Needed, 400 a year: a cover for the cable junction on a robot's turntable, where leads curve just behind the opening and want some depth. From the lower left of four M8 threads, the others lie at (120, 0), (120, 96) and (0, 142) mm, and the opening has corners at (14, 14), (14, 132), (82, 132), (106, 80) and (106, 14). The cover must also press on a rubber cable grommet that stands 0.2 mm proud of the joint face, from x −16 to −6 and y 16 to 58, and offer four M8 threads for site accessories at x 26 and 100, y 28 and 68, while keeping out dust and oil mist.

The cover must be domed for the leads, flat where it seals, and thick where it is tapped. A casting gives all three in one piece, so I sand-cast it in A356 and mill the joint face. That face gets liquid sealant when the cover is fitted, since bare metal would let oil mist through between screws up to 142 mm apart.

The hollow is 17 mm deep behind that face, under a 7 mm roof. It stops short of the grommet, so a plain rim 12 mm wide presses on the rubber.

The dome is cut back at the four corners. The screw heads then sit low, on spot faces over 8 mm of flange.

Two raised pads carry the accessory threads. There the metal is 15 mm thick, so M8 holes with 7 mm of thread end blind and let no oil in. Walls have 3 to 6° of draft to leave the sand.

The part in build123d (millimetres):

```python
"""Junction cover. The brief's x and y run along x and z here: its lower left thread is at x 64, z 272. The joint face is at y -192, and the dome stands toward -y."""

import math
from functools import cache
from typing import NamedTuple
from build123d import *
from build123d.topology import SkipClean

METRIC = {3: (0.5, 3.4, 5.5, 2.5, 6.5), 4: (0.7, 4.5, 7, 3, 8), 5: (0.8, 5.5, 8.5, 4, 10), 6: (1, 6.6, 10, 5, 11), 8: (1.25, 9, 13, 6, 15),
          10: (1.5, 11, 16, 8, 18), 12: (1.75, 13.5, 18, 10, 20), 16: (2, 17.5, 24, 14, 26), 20: (1.5, 20.5)}      # for each thread: pitch, clearance hole, head, hexagon socket, spot face; M20 is a fine thread


class Flat(NamedTuple):
    """A milled face: what stands above it within the box is taken off, to the cutter's radius in the corners."""
    name: str
    way: str
    level: float
    box: tuple
    stock: float = 4
    cutter: float = 50


class Bore(NamedTuple):
    """A round seat or recess, opened from the size "rough"; a fit has a lead-in."""
    name: str
    way: str
    level: float
    d: float
    depth: float
    rough: float = 0
    at: tuple = (0, 0)
    fit: bool = False


class Holes(NamedTuple):
    """Drilled holes; kind is "drill", "tap" (d is the thread), "ream", "flat" (a spot face or counterbore) or "dimple" (it ends in the drill's point)."""
    name: str
    way: str
    level: float
    points: list
    d: float
    depth: float
    kind: str = "drill"


class Keyseat(NamedTuple):
    """A keyway in a shaft, sunk to "level"; "ends" are the centres of its round ends."""
    name: str
    way: str
    level: float
    ends: list
    width: float


class Bolts(NamedTuple):
    """ISO 4762 screws through a thickness "grip" into the face at "level"; their heads look toward "way"."""
    name: str
    way: str
    level: float
    points: list
    m: int
    length: float
    grip: float

    def above(self, height):
        return self.level + (height if self.way[0] == "+" else -height)

    @property
    def back(self):
        return ("-" if self.way[0] == "+" else "+") + self.way[1]

    def tapped(self, more=0):
        return Holes(self.name, self.way, self.level, self.points, self.m, math.ceil(self.length - self.grip + 2 * METRIC[self.m][0]) + more, "tap")

    def clear(self, more=1):
        return Holes(self.name, self.back, self.level, self.points, METRIC[self.m][1], self.grip + more)

    def seats(self, depth, d=None):
        return Holes(self.name, self.way, self.above(self.grip + depth), self.points, d or METRIC[self.m][4], depth, "flat")

    def heads(self):
        return [spot(self.way, self.above(self.grip), *p) for p in self.points]


def grid(us, vs):
    return [(u, v) for u in us for v in vs]


def spot(way, level, u=0, v=0):
    """The place at (u, v) on that level, its z toward "way"."""
    sign = 1 if way[0] == "+" else -1
    at, x_dir, z_dir = {"X": ((level, u, v), (0, 1, 0), (sign, 0, 0)), "Y": ((u, level, v), (1, 0, 0), (0, sign, 0)), "Z": ((u, v, level), (1, 0, 0), (0, 0, sign))}[way[1]]
    return Plane(at, x_dir, z_dir).location


STOCK = 3
LEAD_IN = 0.8
JUNCTION_Y = -192
JUNCTION_BOLTS = Bolts("junction cover screws", "-Y", JUNCTION_Y, [(64, 272), (184, 272), (184, 368), (64, 414)], 8, 20, 8)
JUNCTION_COVER = [(48, 256), (200, 256), (200, 378), (156, 434), (48, 434)]
JUNCTION_DOME = [(52, 288), (78, 286), (78, 260), (170, 260), (170, 286), (196, 288), (196, 352), (168, 356), (150, 428), (80, 428), (78, 398), (52, 396)]
JUNCTION_PADS = (90, 164)
JUNCTION_CUTS = [Flat("joint face", "+Y", JUNCTION_Y, (15, 225, 235, 465), STOCK), JUNCTION_BOLTS.clear(2), JUNCTION_BOLTS.seats(2),
                 Holes("pad threads", "-Y", JUNCTION_Y - 32, grid(JUNCTION_PADS, (300, 340)), 8, 7, "tap")]
KEY_H = 3
PLANES = {"X": Plane.YZ, "Y": Plane.XZ, "Z": Plane.XY}


def outline(points=(), circles=(), boxes=(), r=0):
    """A sketch of a polygon, circles (u, v, radius) and boxes (u0, v0, u1, v1) in one, its corners rounded to r."""
    with BuildSketch() as sketch:
        if points:
            turn = sum(a[0] * b[1] - a[1] * b[0] for a, b in zip(points, [*points[1:], points[0]]))
            Polygon(*(points if turn > 0 else points[::-1]), align=None)
        for u, v, radius in circles:
            with Locations((u, v)):
                Circle(radius)
        for u0, v0, u1, v1 in boxes:
            with Locations(((u0 + u1) / 2, (v0 + v1) / 2)):
                Rectangle(u1 - u0, v1 - v0)
        if r:
            fillet([v for v in sketch.vertices() if is_corner(sketch.edges(), Vector(v))], r)
    return sketch.sketch


def slot(a, b, width):
    """A sketch with round ends about the points a and b."""
    with BuildSketch() as sketch:
        with Locations(((a[0] + b[0]) / 2, (a[1] + b[1]) / 2)):
            SlotCenterToCenter(math.dist(a, b), width, rotation=math.degrees(math.atan2(b[1] - a[1], b[0] - a[0])))
    return sketch.sketch


def is_corner(edges, at):
    ways = [e % t for e in edges for t in (0, 1) if ((e @ t) - at).length < 1e-5]
    return len(ways) == 2 and ways[0].cross(ways[1]).length > 0.02


def slab(axis, sketch, start, end, draft=0, edge=0):
    """The sketch drawn along an axis from start to end, with draft, its far edge rounded."""
    way = Vector(*(math.copysign(axis == a, end - start) for a in "XYZ"))
    faces = [Pos(Vector(*(start * (axis == a) for a in "XYZ"))) * PLANES[axis].location * f for f in sketch.faces()]
    with BuildPart() as piece:
        for f in faces:
            extrude(f if f.normal_at().dot(way) > 0 else -f, abs(end - start), taper=draft)
        if edge:
            fillet(piece.faces().sort_by(Axis((0, 0, 0), way))[-1].edges(), edge)
    return piece.part


def turned(axis, profile, at=(0, 0), r=0):
    """A profile of (radius, level) points turned about an axis through "at"; r rounds the corners that are off the axis."""
    with BuildSketch(Plane.XZ) as sketch:
        Polygon(*profile, align=None)
        if r:
            fillet([v for v in sketch.vertices() if v.X > 1e-6], r)
    with BuildPart() as piece:
        revolve(sketch.sketch, Axis.Z)
    return piece.part.moved(spot("+" + axis, 0, *at))


def drill_depth(holes):
    """Depth of the full diameter that the drill leaves."""
    return holes.depth + {"tap": 2 * METRIC.get(holes.d, (1,))[0], "ream": 1}.get(holes.kind, 0)


def cutter_shape(cut):
    """What a feature takes away."""
    if isinstance(cut, Flat):
        top = cut.level + (cut.stock + 1) * (1 if cut.way[0] == "+" else -1)
        narrow = min(cut.box[2] - cut.box[0], cut.box[3] - cut.box[1])
        return [slab(cut.way[1], outline(boxes=[cut.box], r=min(cut.cutter, narrow - 0.1) / 2), cut.level, top)]
    if isinstance(cut, Keyseat):
        return [slab(cut.way[1], slot(*cut.ends, cut.width), cut.level, cut.level + KEY_H * (1 if cut.way[0] == "+" else -1))]
    r = cut.d / 2
    if isinstance(cut, Bore):
        mouth = [(r, -LEAD_IN), (r + LEAD_IN, 0), (0, 0)] if cut.fit else [(r, 0), (0, 0)]
        return [spot(cut.way, cut.level, *cut.at) * turned("Z", [(0, -cut.depth), (r, -cut.depth), *mouth])]
    core = r - METRIC[cut.d][0] / 2 if cut.kind == "tap" else r
    floor = [(0, -drill_depth(cut) - 0.3 * cut.d * (cut.kind == "dimple")), (core, -drill_depth(cut))] + ([(core, -cut.depth), (r, -cut.depth)] if cut.kind == "tap" else [])
    shape = turned("Z", [*floor, (r, 0), (0, 0)])
    return [spot(cut.way, cut.level, *p) * shape for p in cut.points]


def machine(piece, cuts):
    """Takes the features out of the piece that is being built: faces and bores one by one, then spot faces, then holes."""
    part, holes = piece.part, [c for c in cuts if isinstance(c, Holes)]
    lots = [[c] for c in cuts if c not in holes] + [[c for c in holes if c.kind == "flat"], [c for c in holes if c.kind != "flat"]]
    with SkipClean():
        for lot in filter(None, lots):
            part = part.cut(*(shape for cut in lot for shape in cutter_shape(cut)))
    add(part, mode=Mode.REPLACE)


@cache
def junction_cover_skin():
    with BuildPart() as piece:
        add(slab("Y", outline(JUNCTION_COVER, r=14), JUNCTION_Y + STOCK, JUNCTION_Y - 9, 3, 2))
        add(slab("Y", outline(JUNCTION_DOME, r=8), JUNCTION_Y - 7, JUNCTION_Y - 24, 6, 4))
        for x in JUNCTION_PADS:
            add(slab("Y", outline(boxes=[(x - 15, 285, x + 15, 355)], r=14), JUNCTION_Y - 21, JUNCTION_Y - 32, 6))
    return piece.part


@cache
def junction_cover_room():
    return slab("Y", outline([(84, 270), (164, 270), (164, 294), (188, 296), (188, 346), (162, 350), (144, 420), (86, 420), (84, 390), (60, 388), (60, 296), (84, 294)], r=6), JUNCTION_Y + STOCK, JUNCTION_Y - 17, 6, 2)


with BuildPart() as piece:
    add(junction_cover_skin())
    add(junction_cover_room(), mode=Mode.SUBTRACT)
    machine(piece, JUNCTION_CUTS)

result = piece.part
```
